Between a small rubber suction cup and the hollow stem above it sits one piece, which carries the cup and passes the vacuum.

- Datum: the cup's top face, 12.6 × 6.9 mm. Its pocket, with round ends, is 7.7 × 4.7 mm down to 0.6 mm, 6.7 × 3.7 mm down to 2.1 mm, and 7.7 × 4.7 mm down to its floor at 3.6 mm. The rubber should be stretched by 0.15 mm a side and must not turn.
- The stem has an M5 × 0.8 spigot that reaches 3.6 mm below the seating face. Its 6.4 mm foot presses a gasket onto that face with 1.5 N m.
- The seating face lies 5 to 8 mm above the cup, to lift the wider stem over tall parts on the board.
- Width at most 9 mm, length at most 13 mm.
- Air at −60 kPa; suction load 1.3 N.
- 5,000 a year.

The suction load is slight; the thread and the room beside it settle this piece. It is turned from brass bar, then milled and nickel plated.

It stands 6 mm high over the rubber: a body 8 mm in diameter on a 10 mm flange that backs the rubber. Flats 6.5 mm apart run through both. They take the key and leave 0.75 mm of brass outside the M5 thread. The 5.4 mm countersink leaves a sealing ring 0.5 mm wide under the stem's foot.

The thread is 4.8 mm deep, so the spigot stops 1.2 mm short of its end. The tap drill runs on to the flange's underside, where its radius is 2.1 mm. The neck is only 2.0 mm to each side and would be cut through there. A full-width root, 0.6 mm high, therefore comes first.

The head is 8 × 5 mm, oblong against turning, with a 0.5 mm chamfer to lead it into the rubber. A 2 mm bore carries the air.

CAD program (build123d, mm):

```python
"""Short holder."""

import math
from typing import NamedTuple
from build123d import *

class Thread(NamedTuple):
    d: float
    pitch: float
    neck: float  # relief at the root of a male thread


class Holder(NamedTuple):
    body: float  # turned diameter
    flange: float  # turned diameter
    head: float  # length of the oblong head
    cup: float  # length of the rubber body that it carries


M5 = Thread(5, 0.8, 4)  # ISO metric coarse
HOLDER_S = Holder(8, 10, 8, 12.3)
HOLDER_H = 6
HOLDER_W = 6.5
FLANGE_H = 1.3
EDGE = 0.2
ROOT_H = 0.6  # keeps a wall under the tap drill
NECK_H = 1.5
HEAD_H = 1.5
HEAD_W = 5
UNDERCUT = 0.5
HEAD_LEAD = 0.5
HOLDER_BORE = 2
HOLDER_TAP = 4.8  # M5 pneumatic port after ISO 16030
HOLDER_SINK = 5.4
DRILL_POINT = 140
TAP_LEAD = 1.5  # pitches of drilled hole under a tap


def tan(degrees):
    return math.tan(math.radians(degrees))


def half_section(points, plane=Plane.XZ):
    """A closed outline of (radius, height) points, to be revolved."""
    with BuildSketch(plane) as section:
        with BuildLine():
            Polyline(*points, close=True)
        make_face()
    return section.sketch


def tapped_hole(thread, top, depth, sink):
    """The half section of a blind, countersunk, tapped hole."""
    core, drilled = (thread.d - thread.pitch) / 2, top - depth - TAP_LEAD * thread.pitch
    return half_section([(0, top), (sink / 2, top), (thread.d / 2, top - (sink - thread.d) / 2), (thread.d / 2, top - depth),
                         (core, top - depth), (core, drilled), (0, drilled - core / tan(DRILL_POINT / 2))])


def oval(z, length, width, inset=0):
    with BuildSketch(Plane.XY.offset(z)) as sketch:
        SlotOverall(length - 2 * inset, width - 2 * inset)
    return sketch.sketch


size = HOLDER_S

body, flange = size.body / 2, size.flange / 2
with BuildPart() as part:
    revolve(half_section([(0, 0), (flange, 0), (flange, FLANGE_H - EDGE), (flange - EDGE, FLANGE_H), (body, FLANGE_H),
                          (body, HOLDER_H - EDGE), (body - EDGE, HOLDER_H), (0, HOLDER_H)]))
    # Spanner flats
    Box(2 * size.flange, HOLDER_W, 2 * HOLDER_H, mode=Mode.INTERSECT)
    # Oblong root, neck and head
    extrude(oval(0, size.head, HEAD_W), -ROOT_H)
    extrude(oval(-ROOT_H, size.head, HEAD_W, UNDERCUT), -NECK_H)
    extrude(oval(-ROOT_H - NECK_H, size.head, HEAD_W), -HEAD_H)
    chamfer(part.faces().sort_by(Axis.Z)[0].edges(), HEAD_LEAD)
    # M5 port and air bore
    revolve(tapped_hole(M5, HOLDER_H, HOLDER_TAP, HOLDER_SINK), mode=Mode.SUBTRACT)
    Hole(HOLDER_BORE / 2)

result = part.part
```
